This cover closes the outer side of a solar-cleaning robot's end housing, over a chain drive that must stay free of dust and rain for years in full sun; 6,000 are needed a year. Take the brush axis as origin, x across, y up and z outward. The cast case ends at z = 29 in an outline 450 mm wide from y = -68 to 52, with flanks bowed out 3 mm, and a tower above whose sides lean 19.5 degrees to 190 mm width at y = 245. The tower's top edge bows up 5.5 mm, and the shoulders climb from y = 52 to meet its sides at y = 58, in corners of 32 mm radius. A lip, 5 to 8 mm inside that outline, rises to z = 36 and carries a 3 mm sponge strip that seals when squeezed to 2 mm. M4 bosses end at z = 37, at (±50, 236), (±123, 116) and (±211, -9), and each cap screw brings a sealing washer 7 mm across and 1 mm thick; the drive and its leads reach z = 92, and an M12 membrane vent must find a place sheltered from rain.

Sun and volume point to ASA, injection moulded with 3 mm walls and 3 degrees of draft on the sides. The inside of the rim stands 2 mm off the lip, so the strip is squeezed by a third, and a bevel lets the rim ride up on it.

The lowest screws sit 59 mm above the bottom edge and 422 mm apart, so the strip would bow that edge outward. Ten forked ribs, 37 mm apart, hook behind the lip there with 0.1 mm of play; eleven more hold the sides and top.

The screws stand in tubes that reach down to the bosses and are tied to the wall. Their holes are 4.8 mm, to take up the moulding's shrinkage. The tubes are open to the rain, so the sealing washer under each head shuts the gap round its screw. The face lies at z = 113, which leaves 18 mm over the drive. The vent sits in the underside; its hole runs across the mould's draw, so it is drilled afterwards.

The model, in CadQuery:

```python
"""End cover."""

import math
import cadquery as cq

END_HALF, END_BOTTOM, END_SHOULDER, END_BULGE = 225, -68, 52, 3
END_NECK, END_NECK_R, END_SLANT = 58, 32, 19.5
END_TOP_HALF, END_TOP, END_CROWN, END_EDGE_R = 95, 245, 5.5, 2.5
COVER_SCREWS = [(s * x, y) for x, y in ((50, 236), (123, 116), (211, -9)) for s in (1, -1)]
JOINT_Z = 29
BOSS_Z = 37
LIP_WALL, LIP_TAPER, LIP_Z = 2.4, 0.4, 36  # carries the cover seal
COVER_WALL, COVER_DRAFT = 3, 3
COVER_FACE_Z, COVER_DOME_R, COVER_DOME_Y, COVER_CORNER_R = 113, 2500, 35, 28
COVER_KNEE_Z, COVER_BEVEL = 73, 25  # where the top starts to slope, and its angle
CHIN_HALF, CHIN_TOP_HALF, CHIN_Y, CHIN_SLOPE = 129, 116, -38, 6
RECESS_D = 9.2
RECESS_WALL = 2
RECESS_FLOOR = 3
COVER_LEAD_IN = (1.2, 2)
SEAL_CORNER_R, INSIDE_R, ROOT_R = 4.5, 1.5, 0.75  # inside corners: round the seal, between walls (half a wall), and at the roots of ribs
COVER_HOLE = 4.8
FORK_PITCH, BOTTOM_FORKS = 37, 10  # ribs that hook behind the case's lip, and hold the rim on the seal
SIDE_FORK, SHOULDER_FORK, SLANT_FORKS_Y = (227, 25), (198, 54.5), (100, 160, 200)
FORK_REACH, FORK_TIP_Z, FORK_PLAY, FORK_LEAD_IN = 14, 30.5, 0.1, (1.2, 2)
COVER_VENT = (40, 96)  # on the underside: x and z
MOULD_DRAFT = 0.55
SPONGE_GAP = 2
VENT_PORT = dict(d=12, pitch=1.5, back=10, flange=17, face=6, flats=17, nut=4)
PORT_PLAY = 0.2


def rise(length, degrees):
    """How far a slope of that angle rises over the length."""
    return length * math.tan(math.radians(degrees))


def level(z):
    return cq.Workplane("XY", origin=(0, 0, z))


def discs(points, diameter, z):
    return level(z).pushPoints(points).circle(diameter / 2)


def strips(lines, width, z):
    """One round-ended strip for each straight of the lines."""
    sketch = level(z)
    for line in lines:
        for a, b in zip(line, line[1:]):
            angle = math.degrees(math.atan2(b[1] - a[1], b[0] - a[0]))
            middle = ((a[0] + b[0]) / 2, (a[1] + b[1]) / 2)
            sketch = sketch.pushPoints([middle]).slot2D(math.dist(a, b) + width, width, angle)
    return sketch


def drafted(sketch, z, degrees):
    """The sketch extruded down to z, narrowing by its draft."""
    start = sketch.plane.origin.z
    return sketch.extrude(start - z, taper=degrees).mirror("XY", (0, 0, start))


def loft(*wires):
    return cq.Workplane(obj=cq.Solid.makeLoft(list(wires), True)).clean()


def slant_x(y, inset=0.0):
    """The tower's slanting side at that height."""
    return END_TOP_HALF + rise(END_TOP - y, END_SLANT) - inset / math.cos(math.radians(END_SLANT))


def housing_outline(z, inset=0.0, top_r=END_EDGE_R, drop=0.0, corner_r=END_EDGE_R):
    """Outline of an end housing at z: shoulders over the wheels, and a tapered tower for the motor."""
    half, bottom, shoulder, top = END_HALF - inset, END_BOTTOM + inset, END_SHOULDER - inset, END_TOP - inset - drop
    slant = lambda y: slant_x(y, inset)
    neck = (slant(END_NECK - inset), END_NECK - inset)
    wire = (
        level(z)
        .moveTo(-half, bottom)
        .lineTo(half, bottom)
        .threePointArc((half + END_BULGE, (bottom + shoulder) / 2), (half, shoulder))
        .lineTo(*neck)
        .lineTo(slant(top), top)
        .threePointArc((0, top + END_CROWN), (-slant(top), top))
        .lineTo(-neck[0], neck[1])
        .lineTo(-half, shoulder)
        .threePointArc((-half - END_BULGE, (bottom + shoulder) / 2), (-half, bottom))
        .close()
        .val()
    )
    outline = cq.Face.makeFromWires(wire)
    corners = lambda *heights: [v for v in outline.Vertices() if any(abs(v.Y - y) < 1e-4 for y in heights)]
    outline = outline.fillet2D(END_NECK_R + inset, corners(neck[1]))
    outline = outline.fillet2D(top_r, corners(top))
    if corner_r:
        outline = outline.fillet2D(corner_r, corners(bottom, shoulder))
    return outline.outerWire()


def cover_inset(z, wall):
    return wall + rise(z - JOINT_Z, COVER_DRAFT)


def cover_knee(wall):
    return COVER_KNEE_Z - wall / 4


def cover_prism(wall=0.0):
    """The cover's drafted sides and sloping brow, before its face is shaped; with a wall, the brow alone, which runs on past the knee."""
    brow = lambda z, top_r: housing_outline(z, cover_inset(z, wall), top_r - wall, rise(z - cover_knee(wall), COVER_BEVEL), corner_r=0)
    start = [brow(COVER_KNEE_Z - 10, 13)] if wall else [housing_outline(JOINT_Z, corner_r=0), brow(COVER_KNEE_Z, 14)]
    return loft(*start, brow(COVER_FACE_Z + 6, 18))


def dome(wall, lean=0.0):
    """The ball of which the cover's face is a part; leaning about the chin's upper edge, that of the chin."""
    pivot_z = COVER_FACE_Z - (COVER_DOME_Y - CHIN_Y) ** 2 / (2 * COVER_DOME_R)
    ball = cq.Workplane("XZ", origin=(0, COVER_DOME_Y, COVER_FACE_Z - COVER_DOME_R)).sphere(COVER_DOME_R - wall)
    return ball.rotate((0, CHIN_Y, pivot_z), (1, CHIN_Y, pivot_z), -lean)


def cover_body(wall=0.0):
    """The cover as a solid; with a wall, the room behind its face."""
    body = cover_prism(wall).intersect(dome(wall))
    body = (
        body.faces("%SPHERE").edges()
        .filter(lambda e: abs(e.positionAt(0.5).x) > END_HALF - 15)
        .fillet(COVER_CORNER_R - wall)
    )
    body = (
        body.faces("%SPHERE").edges()
        .filter(lambda e: abs(e.positionAt(0.5).x) < END_HALF - COVER_CORNER_R - 10)
        .fillet(INSIDE_R if wall else END_EDGE_R)
    )

    foot = END_BOTTOM + wall + rise(COVER_FACE_Z - JOINT_Z, COVER_DRAFT) - (0 if wall else 0.4)
    corners = [(wall - CHIN_HALF, foot), (CHIN_HALF - wall, foot), (CHIN_TOP_HALF - wall, CHIN_Y + 4), (wall - CHIN_TOP_HALF, CHIN_Y + 4)]
    plan = cq.Sketch().polygon([*corners, corners[0]])
    if wall:
        plan = plan.vertices().fillet(wall)
    chin = level(COVER_FACE_Z - 14).placeSketch(plan).extrude(20, taper=COVER_DRAFT).intersect(dome(wall, CHIN_SLOPE))
    if wall:
        chin = chin.faces("%SPHERE").edges().fillet(INSIDE_R)
    return body.union(chin)


def toward_wall(x, y):
    """A point in the housing's wall beside a cover screw."""
    if y > END_TOP - 20:
        return x, y + 16
    if y < END_SHOULDER:
        return x + math.copysign(20, x), y
    return x + math.copysign(20, x), y + rise(20, END_SLANT)


def cover_room():
    """The room inside the cover: its rim is bevelled, and round the seal its corners are round"""
    wide, deep = COVER_LEAD_IN
    rounded = lambda z, more=0.0: housing_outline(z, cover_inset(z, COVER_WALL) - more, SEAL_CORNER_R + more, corner_r=SEAL_CORNER_R + more)
    above = level(cover_knee(COVER_WALL)).box(1000, 1000, 100, centered=(True, True, False))
    room = cover_body(COVER_WALL).intersect(above)
    knee = room.faces("<Z").val().outerWire()
    return room.union(loft(rounded(JOINT_Z, wide), rounded(JOINT_Z + deep), rounded(LIP_Z), knee))


def lip_inside(z):
    """The inset of the case's lip on the side that faces away from the seal."""
    return cover_inset(LIP_Z, COVER_WALL) + SPONGE_GAP + LIP_WALL + LIP_TAPER * (LIP_Z - z) / (LIP_Z - JOINT_Z)


def cover_forks():
    """Ribs from the face down the walls; each is slotted for the seal and the case's lip, and hooks behind the lip"""
    slant = math.radians(END_SLANT)
    feet = [(((k - (BOTTOM_FORKS - 1) / 2) * FORK_PITCH, END_BOTTOM), (0, 1)) for k in range(BOTTOM_FORKS)] + [((0, END_TOP + END_CROWN), (0, -1))]
    side = [(SIDE_FORK, (-1, 0)), (SHOULDER_FORK, (0, -1))] + [((slant_x(y), y), (-math.cos(slant), -math.sin(slant))) for y in SLANT_FORKS_Y]
    feet += [((s * x, y), (s * u, v)) for (x, y), (u, v) in side for s in (1, -1)]
    lines = [[(x + u * far, y + v * far) for far in (1, FORK_REACH)] for (x, y), (u, v) in feet]
    (wide, deep), root = FORK_LEAD_IN, LIP_Z + 1
    hook = lambda z, more=0.0: housing_outline(z, lip_inside(z) + FORK_PLAY + more)
    slot = (
        cq.Workplane("XY")
        .add(housing_outline(FORK_TIP_Z, -2))
        .toPending()
        .extrude(root - FORK_TIP_Z)
        .cut(loft(hook(FORK_TIP_Z, wide), hook(FORK_TIP_Z + deep), hook(root)))
    )
    return drafted(strips(lines, COVER_WALL, COVER_FACE_Z), FORK_TIP_Z, MOULD_DRAFT).cut(slot)


def cover_tubes():
    """Screw tubes, each tied to the wall"""
    tubes = drafted(discs(COVER_SCREWS, RECESS_D + 2 * RECESS_WALL, COVER_FACE_Z), BOSS_Z, MOULD_DRAFT)
    ties = strips([[at, toward_wall(*at)] for at in COVER_SCREWS], COVER_WALL, COVER_FACE_Z)
    return tubes.union(drafted(ties, BOSS_Z + 1, MOULD_DRAFT))


def cover_moulding():
    room = cover_room()
    ribs = cover_forks().union(cover_tubes())
    own_edges = cq.Compound.makeCompound(room.edges().vals() + ribs.edges().vals())

    def is_root(edge):
        """Whether the edge is one where a rib meets the inside of the cover."""
        middle = edge.positionAt(0.5)
        return middle.z > BOSS_Z + 1.5 and cq.Vertex.makeVertex(*middle.toTuple()).distance(own_edges) > 1e-3

    room = room.cut(ribs).edges().filter(is_root).fillet(ROOT_R)
    return (
        cover_body()
        .cut(room)
        .cut(drafted(discs(COVER_SCREWS, RECESS_D, COVER_FACE_Z), BOSS_Z + RECESS_FLOOR, MOULD_DRAFT))
        .cut(discs(COVER_SCREWS, COVER_HOLE, BOSS_Z).extrude(RECESS_FLOOR))
    )


def vent_seat():
    """On the underside of the cover, facing down."""
    x, z = COVER_VENT
    return cq.Plane(
        origin=(x, END_BOTTOM + rise(z - JOINT_Z, COVER_DRAFT), z),
        xDir=(1, 0, 0),
        normal=(0, -1, rise(1, COVER_DRAFT)),
    )


vent = cq.Workplane(vent_seat()).cylinder(4 * COVER_WALL, (VENT_PORT["d"] + PORT_PLAY) / 2)

result = cover_moulding().cut(vent)
```
